- Ends a duplex roller chain (ISO 606 12B-2) in a lift; one is needed at the carriage and one at the counterweight.
- Datum: the middle of the chain's last pin; the chain leaves upward.
- Pin: 5.72 mm. Outer plates: 35.3 mm apart inside. Two middle plates, 3.7 mm thick together, end 8.05 mm below the pin.
- The next links' plates begin 11 mm above the pin.
- Carriage end: a 17 mm hole through a 30 mm block whose top is 47 mm below the pin, with M16 nuts above and below to set the chain's length.
- Counterweight end: an M16 thread in a 25.4 mm plate whose top is 85 mm below the pin.
- Pull: 1.2 kN in normal work, 5 kN if the lift jams.
- Indoors; 120 a year.

Both ends of the chain can share one piece if its shank suits a nut as well as a threaded plate. It is turned from S235 bar with an M16 thread, then its flats, pin hole and slot are milled, and it is zinc plated.

The head is 34.5 mm across, 0.4 mm clear of each outer plate, and milled to 16 mm thick. It rises 8 mm above the pin and stays 3 mm below the next links. A slot 4.2 mm wide and 18 mm deep takes the middle plates, and the pin has a 5.8 mm hole.

The shank is 85 mm long, enough for the block with a nut on each side and a thin lock nut. A 13 mm relief under the head ends the thread cleanly and is the weakest section: 5,000 / 133 = 38 MPa. A small centre in the end lets the tailstock support the bar. It is a 60-degree centre hole, 4 mm wide at the mouth, with a 2 mm pilot that ends 4.5 mm deep. A plain 90-degree cone, 2 mm deep, would meet a 60-degree lathe centre only at its point.

CAD program (build123d, mm):

```python
"""Chain anchor."""

from collections import namedtuple
from math import radians, tan
from build123d import *

ANCHOR_D, ANCHOR_T, ANCHOR_NOSE, ANCHOR_HEAD, ANCHOR_SHANK, ANCHOR_SLOT = 34.5, 16, 8, 30, 85, (4.2, 18)
Y = Vector(0, 1, 0)
HANGING = (Align.CENTER, Align.CENTER, Align.MAX)
Drilled = namedtuple("Drilled", "at along d depth pitch blind sink reamed", defaults=(0, False, 0, False))


def plain(d, depth, along, points, **more):
    return [Drilled(Vector(p), along, d, depth, **more) for p in points]


def core_of(hole):
    """Diameter and depth of the drilled hole: a blind thread is drilled three pitches deeper."""
    return round(hole.d - hole.pitch + 1e-3, 1) if hole.pitch else hole.d, hole.depth + 3 * hole.pitch * hole.blind


def drill(holes):
    """Takes the holes out of the part that is being built."""
    cutters = []
    for hole in holes:
        mouth, (core, deep) = Plane(hole.at, z_dir=hole.along), core_of(hole)
        side = [(0, 0), (hole.sink / 2, 0), (hole.d / 2, (hole.sink - hole.d) / 2)] if hole.sink else [(0, 0), (hole.d / 2, 0)]
        side += [(hole.d / 2, hole.depth)] + [(core / 2, hole.depth), (core / 2, deep)] * (deep > hole.depth)
        side += [(0, deep + hole.blind * core / 2 / tan(radians(59)))]
        cutters.append(mouth * Solid.revolve(Face(Wire.make_polygon([(r, 0, z) for r, z in side])), 360, Axis.Z))
    add(cutters, mode=Mode.SUBTRACT)


def half_section(*points):
    """The half section (radius, z) of a round piece, to be revolved about Z."""
    return Face(Wire.make_polygon([(r, 0, z) for r, z in points]))


def turned(outside, inside=None):
    """The half section between an outer and an inner contour, which both rise along z; without an inner one it is solid."""
    return half_section(*outside, *(inside or [(0, outside[0][1]), (0, outside[-1][1])])[::-1])


def groove(root, rim, start, width):
    return half_section((root, start), (rim, start), (rim, start + width), (root, start + width))


ANCHOR_THREAD, ANCHOR_NECK, ANCHOR_RELIEF, ANCHOR_CENTRE = 16, 13, 4, 4
ANCHOR_PILOT, ANCHOR_PILOT_END = 2, 4.5  # keeps the lathe centre's point free
ANCHOR_SHOULDER = ANCHOR_NOSE - ANCHOR_HEAD
ANCHOR_END = ANCHOR_SHOULDER - ANCHOR_SHANK
ANCHOR_CENTRE_HOLE = [(0, 0), (ANCHOR_CENTRE / 2, 0), (ANCHOR_PILOT / 2, (ANCHOR_CENTRE - ANCHOR_PILOT) / 2 / tan(radians(30))),
                      (ANCHOR_PILOT / 2, ANCHOR_PILOT_END - ANCHOR_PILOT / 2 / tan(radians(59))), (0, ANCHOR_PILOT_END)]
CHAIN_ANCHOR_HOLES = plain(5.8, ANCHOR_D, -Y, [(0, ANCHOR_D / 2, 0)])
ANCHOR_OUTSIDE = [(ANCHOR_NECK / 2, ANCHOR_END), (ANCHOR_THREAD / 2, ANCHOR_END + (ANCHOR_THREAD - ANCHOR_NECK) / 2), (ANCHOR_THREAD / 2, ANCHOR_SHOULDER),
                  (ANCHOR_D / 2, ANCHOR_SHOULDER), (ANCHOR_D / 2, ANCHOR_NOSE)]

with BuildPart() as anchor:
    revolve(turned(ANCHOR_OUTSIDE), Axis.Z)
    revolve(groove(ANCHOR_NECK / 2, ANCHOR_THREAD, ANCHOR_SHOULDER - ANCHOR_RELIEF, ANCHOR_RELIEF), Axis.Z, mode=Mode.SUBTRACT)
    revolve(half_section(*[(r, ANCHOR_END + z) for r, z in ANCHOR_CENTRE_HOLE]), Axis.Z, mode=Mode.SUBTRACT)  # 60-degree seat for the tailstock
    with Locations((0, 0, ANCHOR_NOSE)):
        with GridLocations(ANCHOR_T + ANCHOR_D, 0, 2, 1):
            Box(ANCHOR_D, ANCHOR_D, ANCHOR_HEAD, align=HANGING, mode=Mode.SUBTRACT)
        Box(ANCHOR_D, *ANCHOR_SLOT, align=HANGING, mode=Mode.SUBTRACT)  # for the chain's middle plates
    drill(CHAIN_ANCHOR_HOLES)

result = anchor.part
```
